Design the driven pulley on the roll axis of a welding robot, 300 a year. It bolts to the end of a reducer's hollow input, 60 mm across with six M3 threads, 7 mm deep, on a 53 mm circle. Take that end face as datum. The middle of a 9 mm wide, 5 mm pitch round-tooth belt runs 5.5 mm out from it, and a wall lies 5 mm back from it. A 24-tooth motor pulley, flanged on both sides with 12 mm between the flanges, drives the belt, and the step down is 1.75:1. A 44 mm tube turns slowly through the middle while the pulley runs at up to 3100 rpm with 2.2 N·m.

The ratio asks for 24 × 1.75 = 42 teeth, which makes the pulley 65.7 mm across. At 2.2 N·m the belt pulls only 2.2 / 0.0334 = 66 N, so aluminium is strong enough and keeps the inertia low. It is turned, then grooved and drilled on the mill, and anodised against belt wear. The bore is 46 mm, 1 mm clear of the tube all round. The six 3.4 mm screw holes fit between bore and teeth with 1.8 mm of metal inside them and about 2.4 mm to the groove bottoms. The toothed part is 11.5 mm long for the 9 mm belt. A collar 2.5 mm long reaches back over the 60 mm input and centres the pulley. It ends 2.5 mm short of the wall. At 68 mm it stands 1.15 mm above the teeth, and its face is 1 mm from the belt's edge. The motor's flanges leave the belt 1.5 mm each way, so toward the wall the belt meets the collar first, and away from the wall the motor's flange guides it. As drawn, the collar is too low for a flange: the belt's back runs 1.7 mm above the teeth, so its edge can climb the collar. The collar must grow to 72 mm, which puts it 3.15 mm above the teeth.

CAD program (build123d, mm):

```python
"""J4 pulley, on the roll axis. z = 0 is the plane of the motor's flange; the input's end face lies at z = 26, and the wall is toward +z."""

import math
from dataclasses import dataclass
from build123d import *

def polar(r, angle, at=(0, 0)):
    return at[0] + r * math.cos(math.radians(angle)), at[1] + r * math.sin(math.radians(angle))


def ring(circle, count, start=0, at=(0, 0)):
    """Places on a bolt circle."""
    return [polar(circle / 2, start + 360 * k / count, at) for k in range(count)]


HERE = Location()
CLEAR = {3: 3.4, 4: 4.5, 5: 5.5, 6: 6.6, 8: 9, 10: 11}
SW4_BORE = 46
SW4_INPUT, SW4_INPUT_L, SW4_CIRCLES = 60, 19, (132, 96, 53)  # bolt circles of output, case and input
BELT_PITCH = 5
BELT_LINE = 0.57
GROOVE_W = 3.2
GROOVE_DEEP = 2.2
BELT_AT, PULLEY_W = 20.5, 12  # middle of each belt from its motor's flange
ROLL_TEETH = 42


def pitch_r(teeth):
    return teeth * BELT_PITCH / (2 * math.pi)


J4_SEAT = 195
J4_MOTOR_X = 150


def across(axis, level):
    """The sketch plane across an axis: x and y across Z, x and z across Y, y and z across X."""
    return {"X": Plane.YZ.offset(level), "Y": Plane.XZ.offset(-level), "Z": Plane.XY.offset(level)}[axis]


def spot(side, at, level):
    """The place at two coordinates and a level, with its z toward that side ("+Z", "-Y" ...)."""
    plane = across(side[1], level)
    way = Vector(*[int(side[0] + "1") * (side[1] == a) for a in "XYZ"])
    return Location(Plane(plane.from_local_coords((*at, 0)), x_dir=plane.x_dir, z_dir=way))


def turned(steps, axis="Z", at=(0, 0)):
    """A solid of revolution from its half section (diameter, level)."""
    section = Face(Wire.make_polygon([(d / 2, 0, level) for d, level in steps]))
    return spot("+" + axis, at, 0) * Solid.revolve(section, 360, Axis.Z)


def shaft(steps, axis="Z", at=(0, 0)):
    """The same, solid to the axis."""
    return turned([(0, steps[0][1]), *steps, (0, steps[-1][1])], axis, at)


def pulley_d(teeth):
    return round(2 * (pitch_r(teeth) - BELT_LINE), 2)


def cut_grooves(teeth, low, high):
    """Takes the grooves of an HTD 5M pulley from the part that is being built; one lies on +x."""
    with BuildSketch(Plane.XY.offset(low)) as grooves:
        with PolarLocations(pulley_d(teeth) / 2 - GROOVE_DEEP + GROOVE_W / 2 + 2, teeth):
            SlotCenterToCenter(4, GROOVE_W)
    extrude(grooves.sketch, amount=high - low, mode=Mode.SUBTRACT)


@dataclass
class Round:
    """A turned piece: its outside and its bore as steps (diameter, from, to) in rising z; edge breaks the corners."""

    outside: list
    inside: list = ()
    edge: float = 0.4
    bell: float = 0  # radius of a bell mouth at the top of the bore

    def contour(self, way, stock=None):
        """The corners (diameter, z) of the outside (1) or of the bore (-1); stock: what some diameters keep for grinding."""
        steps, points = self.outside if way > 0 else self.inside, []
        for k, (d, z0, z1) in enumerate(steps):
            for z, near, up in ((z0, k - 1, 1), (z1, k + 1, -1)):
                step = way * (d - steps[near][0]) / 2 if 0 <= near < len(steps) else d
                edge = round(min(self.edge, 0.4 * step, 0.4 * (z1 - z0)), 1) if step > 0.5 and d > 11.5 and not (self.bell and way < 0 and near == len(steps)) else 0
                more, ramp = (stock or {}).get(d, 0), -0.5 < step < 0  # a slight step is a cone
                points += [(d - 2 * way * edge, z), (d + 2 * way * more, z + up * (edge + more))][::up] if edge else [(d + 2 * way * more, z + up * ramp)]
        return points

    def solid(self):
        body = turned(self.contour(1) + self.contour(-1)[::-1]) if self.inside else shaft(self.contour(1))
        return body.fillet(self.bell, body.edges().filter_by(GeomType.CIRCLE).group_by(Axis.Z)[-1].sort_by(SortBy.RADIUS)[:1]) if self.bell else body


@dataclass
class Drill:
    """Drilled holes; blind ones end in the drill's point."""

    name: str
    places: list
    d: float
    top: float
    floor: float
    blind: bool = False
    ream: bool = False

    def room(self, side):
        deep = abs(self.top - self.floor)
        end = [(self.d, -deep), (self.d - 0.2, -deep), (self.d - 0.2, -deep - 1), (0, -deep - 1 - 0.18 * self.d)] if self.blind else [(self.d, -deep - 0.5), (0, -deep - 0.5)]
        return [spot(side, at, self.top) * turned([(0, 0.5), (self.d, 0.5), *end]) for at in self.places]


def machine(cuts, frame=HERE):
    """Takes the features of each side from the part that is being built."""
    for side, features in cuts.items():
        add([frame * solid for feature in features for solid in feature.room(side)], mode=Mode.SUBTRACT)


SW4_INPUT_HOLES = ring(SW4_CIRCLES[2], 6)
ROLL_TEETH_AT = (BELT_AT - PULLEY_W / 2, J4_SEAT - SW4_INPUT_L - J4_MOTOR_X)  # from the plane of the motor's flange
ROLL_COLLAR = (ROLL_TEETH_AT[1], ROLL_TEETH_AT[1] + 2.5)
ROLL_PULLEY = Round([(pulley_d(ROLL_TEETH), *ROLL_TEETH_AT), (SW4_INPUT + 8, *ROLL_COLLAR)], [(SW4_BORE, *ROLL_TEETH_AT), (SW4_INPUT, *ROLL_COLLAR)])
ROLL_PULLEY_CUTS = {"-Z": [Drill("screws", SW4_INPUT_HOLES, CLEAR[3], *ROLL_TEETH_AT)]}

with BuildPart() as pulley:
    add(ROLL_PULLEY.solid())
    cut_grooves(ROLL_TEETH, *ROLL_TEETH_AT)
    machine(ROLL_PULLEY_CUTS)

result = pulley.part
```
